Inside a robot's elbow, three wheels drive three nested shafts; this is the middle one. Count from its shaft's rear end, rearward positive. The shaft is 70.04 mm thick and keyed (20 × 8 × 56, sunk 5.4), and a 30 mm inner shaft runs on through it. A 27-tooth, module 3 pinion lies 165 mm off the axis, at −7 to +29. The neighbouring wheels' teeth end at −14 and begin again at +36. A lip seal for a 90 mm track runs at −26 to −14, and is pushed on from the front. A roller bearing on the shaft ends at −60, and only its inner ring may be touched. A second one, 70 × 110 × 20, has its outer ring in this wheel, at +6 to +26; its inner ring must float 3 mm. Torque peaks at 345 N m, in grease. Volume: 100 a year.

The centre distance gives 83 teeth. At peak they carry 345 / 0.1245 = 2.8 kN. The wheel is 16MnCr5: turned, hobbed, case-hardened and then ground on flanks, bore and seats.

Most of the shape comes from stacking jobs in little length. The teeth are 30 mm wide, from −4 to +26, which leaves 10 mm to each neighbour. A hub runs forward to −60, so the shaft has a 60 mm pressed seat. Its outside is ground to 90 mm, and the lip seal runs straight on it. The hub's last 3 mm are turned down to 82 mm, so that it meets only the inner ring of the bearing there. The seal's lip has to climb the step up to 90 mm. A plain 0.8 mm chamfer at 45° can cut or fold it: that begins at 88.4 mm, 2.9 mm too wide for a 90 mm seal, and is too steep. So a taper of 21° leads the lip up from 85.5 to 90 mm, from −57 to −51, and ends 25 mm short of the seal's track. It is polished after the hub is ground, so that no burr is left at its edges.

Inside, the bore ends at a 3 mm lip with a 50 mm hole. The shaft stops against it, and the inner shaft passes through. Behind the lip, a recess of 109.96 mm lies under the teeth and takes the second bearing's outer ring with a shrink fit. A 98 mm relief, 3 mm deep, gives the inner ring its float.

The part in build123d (millimetres):

```python
"""J5 gear. Its z is the forearm's x: it runs rearward, from the elbow's axis. The shaft's rear end, from which the brief counts, is at z = -143."""

import functools
import math
from collections import namedtuple
from build123d import *

J1_HUB_D = 150
DRIVE_SHAFT_D = 60
DRIVE_HUB_L = 76
GEAR_XS = {"J6": -92, "J5": -132, "J4": -172}
J4_SHAFT, J5_SHAFT, J6_SHAFT = (95, 75), (70, 37), (30, 0)  # outside, bore
J5_BEARING = (70, 110, 20)
J4_BEARING = (140, 190, 24)
REAR_BOSS_X, J4_BOSS_X, WHEEL_FLOAT = -72, -200, 3
SHAFT_SEATS = {"J6": (-137, -57), "J5": (-203, -143), "J4": (-295, -233)}  # where each shaft is pressed into its wheel, up to a lip
CARTRIDGE_LIP = 188
SPUR_Y = -219
MOTOR_SHAFT_D = 35
MOTOR_SHAFT_L = 79
MOTOR_COLLAR = 10
MODULE, BACKLASH, PINION_W, GEAR_W, SPUR_Z, SPUR_W = 3, 0.2, 36, 30, 65, 26
TEETH = {"J1": (25, 85), "J2": (25, 60), "J3": (25, 60), "J4": (22, 88), "J5": (27, 83), "J6": (32, 78)}
PINION_ENDS = {"Motor": 80, "J6": 80, "J5": 120, "J4": 160}
LONG_PINIONS = ("J5", "J4")
PINION_BEARING = (55, 68, 25)
PINION_TAIL = 197
Key = namedtuple("Key", "wide high long deep")  # DIN 6885, and its low form for the hollow shafts; under 85 MPa on the flanks at peak torque
SMALL_KEY, MOTOR_KEY, LONG_KEY = Key(8, 7, 40, 4), Key(10, 8, 56, 5), Key(18, 11, 70, 7)
LARGE_KEY, WIDE_KEY, J1_KEY = Key(20, 8, 56, 5.4), Key(25, 9, 56, 6.2), Key(36, 12, 28, 8.3)
GRIP = 0.04
TIGHT = 0.015
SNUG = 0.03
LIP_SEALS = {"J4": (130, 160, 12), "J5": (90, 120, 12), "J6": (30, 40, 7), "Pivot": (140, 170, 12)}  # round each nested shaft, and at the left of J5
LEAD_D, LEAD_L = 85.5, 6  # the taper that leads the seal's lip up to its track: the diameter where it begins, and its length; polished after grinding
CUT = Mode.SUBTRACT


def plane(axis, h=0):
    """The plane across an axis at h. Its sketch coordinates are (y, z), (x, z) or (x, y)."""
    return {"X": Plane.YZ.offset(h), "Y": Plane.XZ.offset(-h), "Z": Plane.XY.offset(h)}[axis]


def polar(r, angle, about=(0, 0)):
    return (about[0] + r * math.cos(math.radians(angle)), about[1] + r * math.sin(math.radians(angle)))


def evenly(count, start=0):
    return [start + 360 * k / count for k in range(count)]


def chamfered(points):
    """Corners (u, v, -c) become chamfers of that size."""
    out = []
    for k, p in enumerate(points):
        if len(p) == 3 and p[2] < 0:
            out += [tuple(a - (b - a) * p[2] / math.dist(p[:2], q[:2]) for a, b in zip(p[:2], q)) for q in (points[k - 1], points[(k + 1) % len(points)])]
        else:
            out.append(p)
    return out


def outline(points):
    """A face from corners (u, v), (u, v, radius) or (u, v, -chamfer)."""
    points = chamfered(points)
    corners, ends = [Vector(*p[:2]) for p in points], []
    for k, p in enumerate(points):
        here = corners[k]
        if len(p) < 3 or not p[2]:
            ends.append([here])
            continue
        a, b = (corners[k - 1] - here).normalized(), (corners[(k + 1) % len(points)] - here).normalized()
        half = math.acos(a.dot(b)) / 2
        ends.append([here + a * (p[2] / math.tan(half)), here + (a + b).normalized() * (p[2] / math.sin(half) - p[2]), here + b * (p[2] / math.tan(half))])
    edges = [Edge.make_three_point_arc(*e) for e in ends if len(e) == 3]
    edges += [Edge.make_line(e[-1], f[0]) for e, f in zip(ends, ends[1:] + ends[:1]) if (e[-1] - f[0]).length > 1e-6]
    return Face(Wire(edges))


def oblong(u0, u1, v0, v1, r=0):
    return outline([(u0, v0, r), (u1, v0, r), (u1, v1, r), (u0, v1, r)])


def disc(d, at=(0, 0)):
    return Face(Wire.make_circle(d / 2)).moved(Pos(*at))


def prism(axis, face, a, b, edge=0):
    """The face drawn out along an axis from a to b; edge rounds both rims."""
    way = Vector(*(axis == n for n in "XYZ"))
    solid = Solid.extrude(plane(axis, a) * face, way * (b - a))
    return solid.fillet(edge, [e for e in solid.edges() if abs((e @ 0 - e @ 1).dot(way)) < 1e-6]) if edge else solid


def slab(axis, face, a, b, mode=Mode.ADD, edge=0):
    if edge:
        add(prism(axis, face, a, b, edge), mode=mode)
    else:
        extrude(plane(axis, a) * face, amount=b - a, dir=[axis == n for n in "XYZ"], mode=mode)


def turned(profile, place=Location(), mode=Mode.ADD):
    revolve((Plane.XZ * outline(profile)).moved(place), Axis.Z.located(place), mode=mode)


@functools.cache
def gear_face(teeth):
    """Involute teeth, 20 degrees, with one tooth on +x."""
    pitch = MODULE * teeth / 2
    base, tip, root = pitch * math.cos(math.radians(20)), pitch + MODULE, pitch - 1.25 * MODULE
    involute = lambda r: math.tan(a := math.acos(base / r)) - a
    half = lambda r: math.degrees((math.pi * MODULE - 2 * BACKLASH) / (4 * pitch) + involute(pitch) - involute(max(r, base)))
    low = max(base, root)
    radii, edges = [low + (tip - low) * (k / 5) ** 1.5 for k in range(6)], []
    for a in evenly(teeth):
        for side in (-1, 1):
            edges.append(Edge.make_spline([Vector(*polar(r, a + side * half(r))) for r in radii]))
            if root < base:
                edges.append(Edge.make_line(polar(root, a + side * half(base)), polar(base, a + side * half(base))))
        edges.append(Edge.make_three_point_arc(*(polar(tip, a + k * half(tip)) for k in (-1, 0, 1))))
        edges.append(Edge.make_three_point_arc(*(polar(root, a + b) for b in (half(low), 180 / teeth, 360 / teeth - half(low)))))
    return Face(Wire(edges))


def keyway(bore, key):
    """A hub's keyway along +x: its width and its reach from the axis."""
    return key.wide, bore / 2 + key.high - key.deep + 0.3


def cut_keyway(bore, key, low, high):
    wide, reach = keyway(bore, key)
    slab("Z", oblong(0, reach, -wide / 2, wide / 2), low - 1, high + 1, CUT)


GROUND = "ground"


class Steps(namedtuple("Steps", "start outside inside", defaults=((),))):
    """A turned piece from its first z: (diameter, up to z) for each step outside and inside, with GROUND after those that are ground."""

    @property
    def end(self):
        return self.outside[-1][1]

    def spans(self, steps):
        return [(d, low, high, bool(ground)) for (d, high, *ground), low in zip(steps, [self.start, *(step[1] for step in steps)])]

    def profile(self, s=0, sharp=None, chamfer=0.8):
        """s is the grinding stock on a diameter. Every outside corner is chamfered, except on the diameter sharp."""
        outside, inside = ([(round(d) + k * s if s and ground else d, low, high) for d, low, high, ground in self.spans(steps)]
                           for k, steps in ((1, self.outside), (-1, self.inside or [(0, self.end)])))

        def corners(spans, facing_spans, k):
            ds = [facing_spans[0][0], *(d for d, *_ in spans), facing_spans[-1][0]]
            return [(d / 2, z, -chamfer if d not in (0, sharp) and k * (d - ds[n + m]) > 4 * chamfer else 0) for n, (d, low, high) in enumerate(spans) for z, m in ((low, 0), (high, 2))]

        points = [*corners(outside, inside, 1), *reversed(corners(inside, outside, -1))]
        return [p for p, q in zip(points, points[1:] + points[:1]) if p != q]

    def rounds(self):
        """What is ground: (diameter, from, to), with "inside" after it for a bore."""
        return [(d, low, high, *side) for side, steps in (((), self.outside), (("inside",), self.inside)) for d, low, high, ground in self.spans(steps) if ground]


Gear = namedtuple("Gear", "teeth low high bore key steps")  # the teeth run from low to high


def tip_of(teeth):
    return MODULE * (teeth + 2)


def hubbed(teeth, low, high, bore, key, hub_d=0, hub_end=0):
    """A gear with one ground bore, and a hub that runs on from its teeth."""
    outside = [(tip_of(teeth), high), *([(hub_d, hub_end)] if hub_d else [])]
    return Gear(teeth, low, high, bore, key, Steps(low, outside, [(bore, outside[-1][1], GROUND)]))


def pinion_for(joint):
    """A motor's pinion; a long one has a ground journal beyond its teeth."""
    g = hubbed(TEETH.get(joint, TEETH["J1"])[0], -PINION_ENDS[joint], PINION_W - PINION_ENDS[joint], MOTOR_SHAFT_D, MOTOR_KEY, 58, -MOTOR_COLLAR)
    long = Steps(-PINION_TAIL, [(PINION_BEARING[0] - SNUG, g.low, GROUND), *g.steps.outside], [(32, -MOTOR_SHAFT_L - 3), *g.steps.inside])
    return g._replace(steps=long) if joint in LONG_PINIONS else g


def wrist_wheel(joint, bore, key, ahead, behind, recess):
    """A wheel in the forearm's x: the steps of its hub ahead of and behind the teeth, and those of its bore behind the shaft's end."""
    (start, lip), teeth, low, high = SHAFT_SEATS[joint], TEETH[joint][1], GEAR_XS[joint] - GEAR_W / 2, GEAR_XS[joint] + GEAR_W / 2
    *steps, last = ahead
    return Gear(teeth, low, high, bore, key, Steps(start, [*steps, (last[0], low, *last[1:]), (tip_of(teeth), high), *behind], [(bore, lip, GROUND), *recess]))


WHEEL_BEARING_XS = (REAR_BOSS_X, SHAFT_SEATS["J6"][0], SHAFT_SEATS["J5"][0] - J5_BEARING[2])
J4_BEARING_X, JOURNAL, RECESS, RELIEF_D = J4_BOSS_X - J4_BEARING[2], J5_BEARING[0] + GRIP, J5_BEARING[1] - GRIP, 98
STACK_END, J5_REAR, J4_REAR = REAR_BOSS_X + J5_BEARING[2], GEAR_XS["J5"] + GEAR_W / 2, GEAR_XS["J4"] + GEAR_W / 2
SPUR_HUB = -SPUR_Y - CARTRIDGE_LIP
GEARS = {
    **{f"{j} pinion": pinion_for(j) for j in PINION_ENDS},
    "J1 gear": hubbed(TEETH["J1"][1], -GEAR_W / 2, GEAR_W / 2, J1_HUB_D, J1_KEY),
    "Shoulder gear": hubbed(TEETH["J2"][1], -GEAR_W / 2, GEAR_W / 2, DRIVE_SHAFT_D, LONG_KEY, 92, DRIVE_HUB_L - GEAR_W / 2),
    "J4 gear": wrist_wheel("J4", J4_SHAFT[0], WIDE_KEY, [(LIP_SEALS["J4"][0], J4_BEARING_X, GROUND), (J4_BEARING[0] + TIGHT, J4_BOSS_X, GROUND), (152,)], [],
                           [(80, WHEEL_BEARING_XS[2] - WHEEL_FLOAT), (RELIEF_D, WHEEL_BEARING_XS[2]), (RECESS, J4_REAR - LIP_SEALS["J5"][2], GROUND), (LIP_SEALS["J5"][1], J4_REAR)]),
    "J5 gear": wrist_wheel("J5", J5_SHAFT[0], LARGE_KEY, [(82, SHAFT_SEATS["J5"][0] + WHEEL_FLOAT), (LIP_SEALS["J5"][0], GROUND)], [],
                           [(50, WHEEL_BEARING_XS[1] - WHEEL_FLOAT), (RELIEF_D, WHEEL_BEARING_XS[1]), (RECESS, J5_REAR, GROUND)]),
    "J6 gear": wrist_wheel("J6", J6_SHAFT[0], SMALL_KEY, [(JOURNAL, J5_REAR, GROUND), (80,)], [(80, REAR_BOSS_X), (JOURNAL, STACK_END, GROUND)], [(22, STACK_END)]),
    "Wrist spur": hubbed(SPUR_Z, -SPUR_W / 2, SPUR_W / 2, J6_SHAFT[0], SMALL_KEY, 42, SPUR_HUB),
}
name = "J5 gear"

g = GEARS[name]
track, step = LIP_SEALS["J5"][0], SHAFT_SEATS["J5"][0] + WHEEL_FLOAT  # the seal's diameter, and where the hub steps up to it
rise = (track - LEAD_D) / 2 / LEAD_L
with BuildPart() as wheel:
    turned(g.steps.profile(sharp=tip_of(g.teeth)))
    # The seal's lead-in; the cutter runs on by 1 at both ends
    turned([(LEAD_D / 2 - rise, step - 1), (track / 2 + rise, step - 1), (track / 2 + rise, step + LEAD_L + 1)], mode=CUT)
    slab("Z", disc(tip_of(g.teeth + 2)) - gear_face(g.teeth), g.low - 1, g.high + 1, CUT)
    cut_keyway(g.bore, g.key, g.steps.start, g.steps.end)

result = wheel.part
```
